The lid of a pool robot turns on two short pins, one at each side, and you have the pin.

Measured outward from the robot's middle, the lid's rib is 3 mm thick and centred at 60 mm, in a slot from 58 to 62 mm. The body's eye, of ASA, runs from 62 to 78 mm. Rib and eye are both 9 mm across, and both will be bored to suit your diameter. Beyond 78 mm the pin comes in along a channel 5.6 mm wide.

If somebody pushes the open lid against its stop with 10 N at the lip, each pin takes about 45 N across the rib. The pin must stay put for years in chlorinated or salt water, with no access from inside. We build 10,000 robots a year, so 20,000 pins.

A pin held at one end only, in salt water, should be stainless: 316. At 20,000 a year it is cold headed from wire, which gives shank and head in one blow with no waste.

I choose 4 mm. The load acts 2 mm outside the eye, so bending is 45 x 2 / 6.3 mm³ = 14 MPa, which is nothing for steel. The plastic matters more: the chamfer on the pin's tip lies under the last 0.3 mm of the rib, so 2.7 mm bears, and 45 / (4 x 2.7) = 4.2 MPa on the rib, with some 2.4 mm of wall left round its bore.

The pin is 19.8 mm long under its head and ends 0.2 mm short of the slot's far wall, so it crosses the whole rib. The head, 5.2 mm across and 1.2 mm high, stops it at the eye's face and passes the channel. The shank is knurled where it stands in the eye, to grip the plastic, and its tip is chamfered to find the bore.

CAD program (CadQuery, mm):

```python
"""Hinge pin, with z outward from the robot's middle. The knurl in the eye, from 62 to 78, is not drawn."""

import cadquery as cq

HINGE_X = 60
EYE_END = 78
HINGE_PIN = 4
HINGE_HEAD = 5.2
SLOT_W = 4


def pin_profile(d, tip, seat, head, high):
    r = d / 2
    return [(0, tip), (r - 0.4, tip), (r, tip + 0.6), (r, seat), (head / 2, seat), (head / 2, seat + high), (0, seat + high)]


LID_PIN = pin_profile(HINGE_PIN, HINGE_X - SLOT_W / 2 + 0.2, EYE_END, HINGE_HEAD, 1.2)

result = cq.Workplane("XZ").polyline(LID_PIN).close().revolve(360, (0, 0), (0, 1))
```
